Each fan of a cleanroom filter unit hangs under the unit's sheet roof and draws air through a prefilter, which staff change from above twice a year. A part is needed between roof and fan that holds the prefilter in place and shuts the gap between roof and fan.

- Datum: the centre of the fan's top plate, 270 mm square.
- The fan weighs 2.8 kg and has M4 threads at ±124, ±124.
- Prefilter: 230 × 230 × 20 mm with corners of 7 mm radius, lying on the fan's plate. It must not stand above the roof.
- Roof: 2 mm sheet with a 232 mm square opening over each fan, its corners also of 7 mm radius.
- The next fan's centre is 480 mm away.
- Two to a unit, 50 a year, with little money for tooling.

What is wanted is a square frame that is spacer, filter well and air seal in one. It is drilled and cut from white acetal plate on the router. Acetal needs no coating, and the frame weighs (27² − 23.2²) × 2 × 1.41 = 540 g, about half of what aluminium would.

- **Height:** 20 mm, the same as the prefilter, whose top then lies 2 mm below the roof's upper face.
- **Inside:** 232 mm square, in line with the roof's opening. The prefilter has 1 mm of play at each side and comes out straight upward. But that gap is too narrow for fingers, and a notch in the frame would lie hidden under the roof's sheet. Each prefilter therefore gets two pull tabs of 20 mm wide tape, stuck to opposite edges, before it is put in. Their free ends are doubled, so that they don't stick, and folded flat on its top. Tape 0.2 mm thick leaves 0.8 mm of the gap, and the doubled ends stay 1.6 mm below the roof's upper face.
- **Outside:** 270 mm square like the fan's plate, which leaves a wall of 19 mm to bear on the roof and the fan.
- **Screws:** four 4.5 mm holes at ±124 take M4 × 30 screws from above, through roof and frame into the fan. They carry its 2.8 × 9.81 = 27 N and clamp the frame, which shuts the gap between roof and fan all round.

CAD program (build123d, mm):

```python
"""Fan collar. The fan is drawn up against it; its inside is the prefilter's well."""

import itertools
import math
from typing import NamedTuple
from build123d import *

X, Y, Z = Vector(1, 0, 0), Vector(0, 1, 0), Vector(0, 0, 1)
CUT = Mode.SUBTRACT
STOUT = 2  # sheet that carries load
PITCH = {2.5: 0.45, 3: 0.5, 4: 0.7, 5: 0.8, 6: 1, 8: 1.25, 10: 1.5}
CLEARANCE = {3: 3.4, 4: 4.5, 5: 5.5, 6: 6.6, 8: 9, 10: 11}
COUNTERBORE = {3: 6.5, 4: 8, 5: 10, 6: 11, 8: 15, 10: 18}
SCREW_NAMES = {"ISO4762": "Cap screw", "ISO7380": "Button screw", "ISO10642": "Countersunk screw", "ISO4026": "Set screw", "shoulder": "Shoulder screw"}
FORMING = {"TAPPING": "Tapping pan screw", "WOOD": "Tapping countersunk screw"}  # screws that form their thread in plastics
SUNK_HEAD = {"ISO10642": 1.12, "WOOD": 1}  # radius of a countersunk head, in diameters of its screw
FAN_PLATE = 270
PREFILTER_THICK = 20
PREFILTER_WELL = 232  # each prefilter drops into a well in the roof, and is drawn out by two tabs of tape


def pm(half, middle=0):
    """The two places that lie half to each side of the middle."""
    return (middle - half, middle + half)


def grid(*axes):
    return list(itertools.product(*[a if isinstance(a, (tuple, list)) else [a] for a in axes]))


def turn_by(place, way):
    """A direction of a module, as it lies in the product."""
    return (place * Pos(way)).position - place.position


def rect(us, vs, r=0):
    return [(us[0], vs[0], r), (us[1], vs[0], r), (us[1], vs[1], r), (us[0], vs[1], r)]


def outline(corners):
    """A face from corners (u, v) or (u, v, radius)."""
    spots, runs = [Vector(c[0], c[1]) for c in corners], []
    for k, corner in enumerate(corners):
        p, r = spots[k], corner[2] if len(corner) > 2 else 0
        a, b = (spots[k - 1] - p).normalized(), (spots[(k + 1) % len(spots)] - p).normalized()
        half = math.radians(a.get_angle(b)) / 2
        runs.append([p + a * (r / math.tan(half)), p + (a + b).normalized() * (r / math.sin(half) - r), p + b * (r / math.tan(half))] if r else [p])
    edges = []
    for run, following in zip(runs, runs[1:] + runs[:1]):
        if len(run) == 3:
            edges.append(Edge.make_three_point_arc(*run))
        if (run[-1] - following[0]).length > 1e-6:
            edges.append(Edge.make_line(run[-1], following[0]))
    return Face(Wire(edges))


def prism(axis, sketch, span, mode=Mode.ADD):
    """Extrudes a sketch, an outline or several outlines along an axis. They lie in (y, z) for X, (x, z) for Y and (x, y) for Z."""
    if isinstance(sketch, list):
        faces = [outline(corners) for corners in (sketch if isinstance(sketch[0], list) else [sketch])]
    else:
        faces = sketch.faces()
    place = Pos(axis * min(span)) * (Plane.YZ if axis == X else Plane.XZ if axis == Y else Plane.XY).location
    extrude([place * face for face in faces], amount=abs(span[1] - span[0]), dir=axis, mode=mode)


class Screws(NamedTuple):
    """Screws of one size. Each spot is a point on the face of the tapped piece, and the way in which the shank points."""

    standard: str
    d: int
    length: int
    grip: float  # from that face back to the head's seat
    sunk: float  # depth of the counterbore
    spots: list

    @property
    def name(self):
        if self.standard in FORMING:
            return f"{FORMING[self.standard]} {self.d}x{self.length}"
        return f"{SCREW_NAMES[self.standard]} M{self.d}x{self.length}"

    @property
    def depth(self):
        return self.length - self.grip + 3 * PITCH[self.d]

    def at(self, *places):
        return self._replace(spots=[((place * Pos(p)).position, turn_by(place, way)) for place in places for p, way in self.spots])

    def mirrored(self, axis):
        """These screws and their mirror image across the plane square to the axis."""
        return self._replace(spots=self.spots + [tuple(v - axis * (2 * v.dot(axis)) for v in spot) for spot in self.spots])


def cap(d, length, grip, way, points, sunk=0, standard="ISO4762"):
    return Screws(standard, d, length, grip, sunk, [(Vector(p), Vector(way)) for p in points])


def button(d, length, grip, way, points, sunk=0):
    return cap(d, length, grip, way, points, sunk, "ISO7380")


def clear(*patterns):
    """Clearance holes for these screws, with their counterbores or countersinks."""
    for s in patterns:
        seats = [Plane(origin=p - way * s.grip, z_dir=way) for p, way in s.spots]
        add([Solid.make_cylinder(CLEARANCE[s.d] / 2, s.grip + 1, at.offset(-0.5)) for at in seats], mode=CUT)
        if s.sunk:
            add([Solid.make_cylinder(COUNTERBORE[s.d] / 2, s.sunk, at.offset(-s.sunk)) for at in seats], mode=CUT)
        if rim := SUNK_HEAD.get(s.standard):
            add([Solid.make_cone(rim * s.d, s.d / 2, (rim - 0.5) * s.d, at) for at in seats], mode=CUT)


FAN_SCREWS = button(4, 30, PREFILTER_THICK + STOUT, -Z, grid(pm(124), pm(124), 0))

with BuildPart() as collar:
    prism(Z, rect(pm(FAN_PLATE / 2), pm(FAN_PLATE / 2), 4), (0, PREFILTER_THICK))
    prism(Z, rect(pm(PREFILTER_WELL / 2), pm(PREFILTER_WELL / 2), 7), (0, PREFILTER_THICK), CUT)
    clear(FAN_SCREWS)

result = collar.part
```
